Thin sheet walls of a refrigerator must hold 4.2 x 16 mm tapping screws, at eight places in each cabinet, or 2.4 million a year. The anchor sits behind the sheet, centred on a 4.5 mm hole, before liquid foam is poured round it, and may take a 40 mm circle and 25 mm of depth; the sheets under the screw's head are 4.3 mm thick in all at the control box and 1.4 mm at the condenser. Four anchors share the condenser's 20 N, centred 30 mm outside the wall, and each must stand a driving torque of 1 Nm without turning, with no foam in the screw's way.

A screw pulls the anchor against the sheet, so a wide flange does the work: 30 mm across and 2 mm thick. It is also the area that is stuck down. A torque of 1 Nm puts about 1,000 / 5,300 = 0.19 MPa on the bond at its rim, which the adhesive must hold.

The boss is 9 mm across and 18 mm high, with a 1 mm radius at its root. Its bore is 3.4 mm at the mouth and 16 mm deep. The screw enters 11.7 mm at the control box and 14.6 mm at the condenser, so it never reaches the end. The bore is blind, which keeps the foam out.

It is moulded in ABS in a plain two-plate tool. Boss and bore have 0.6 degrees of draft and need no slide.

The part in FreeCAD (millimetres):

```python
"""Screw anchor."""

from math import radians, tan

import FreeCAD as App
import Part
from FreeCAD import Vector

FINE_DRAFT = 0.6
ANCHOR, ANCHOR_FLANGE, ANCHOR_BORE = (9, 18), (30, 2), (3.4, 16)  # screw bosses in the foam


def post(d, height):
    """Drafted boss or core pin."""
    return Part.makeCone(d / 2, d / 2 - height * tan(radians(FINE_DRAFT)), height)


def anchor_form():
    root = App.BoundBox(Vector(-5, -5, 1), Vector(5, 5, 3))
    form = post(*ANCHOR_FLANGE).fuse(post(*ANCHOR)).removeSplitter()
    return form.makeFillet(1, [e for e in form.Edges if root.isInside(e.BoundBox)])


result = anchor_form().cut(post(*ANCHOR_BORE))
Part.show(result)
```
